One part is to do two jobs at the tail of an air cylinder's rod: clamp the piston, and plug a rubber seal near the end of the return stroke so that trapped air slows the rod. From its clamping plane, the rod's M12 × 1.25 thread reaches 11.5 mm back, the piston's recess round it is 20.2 mm wide and 3.5 mm deep, and with the rod fully in, the barrel's floor lies level with the recess's mouth; the seal's 19.4 mm lip starts 0.5 mm beyond the floor, and a 21 mm blind hole continues to 16 mm beyond it. It is tightened to 25 N·m, sees 2.8 kN of pull, should start braking 10 mm or more before the end, and is needed 3,000 times a year.

The thread carries the piston and the outside slides in a seal, so it is turned from free-cutting steel and zinc plated.

It is 18 mm long. With 3.5 mm sunk in the piston, 14.5 mm stands out, 1.5 mm short of the blind hole's end. The outside is 20 mm, which presses the 19.4 mm lip open by 0.6 mm. A 3 mm cone narrows the tip to 18 mm, so it finds the lip without cutting it. The lip closes on the cone about 12 mm before the end of the stroke.

Spanner flats on the outside would let air slip past the lip. The key therefore goes inside: a 12 mm hexagon socket, 6 mm deep, broached in the tail behind 11.5 mm of thread. About 3 mm of wall is left at its corners on the full diameter and 2 mm at the tip. At 25 N·m the preload is roughly 25/(0.2 × 0.012) = 10 kN, well above the pull.

CAD program (CadQuery, mm):

```python
"""Cushion spigot."""

from math import cos, radians
import cadquery as cq

CUSHION_D = 20
CUSHION_L = 18
CUSHION_CONE = 3
CUSHION_KEY = 12
CUSHION_KEY_DEEP = 6
NUT_D = 12
NUT_L = 11.5

CUSHION_OUTSIDE = [(CUSHION_L, CUSHION_D - 2), (CUSHION_L - CUSHION_CONE, CUSHION_D), (0.3, CUSHION_D), (0, CUSHION_D - 0.6)]


def section(points):
    """The half section of a round piece, from points (along the axis, diameter)."""
    return cq.Workplane("XZ").polyline([(d / 2, a) for a, d in points]).close()


spigot = (
    section([*CUSHION_OUTSIDE, (0, NUT_D), (CUSHION_L, NUT_D)])
    .revolve(360, (0, 0, 0), (0, 1, 0))
    .faces(">Z")
    .workplane()
    .hole(CUSHION_KEY + 0.1, CUSHION_L - NUT_L)
    .faces(">Z")
    .workplane()
    .polygon(6, (CUSHION_KEY + 0.1) / cos(radians(30)))
    .cutBlind(-CUSHION_KEY_DEEP)
)

result = spigot
```
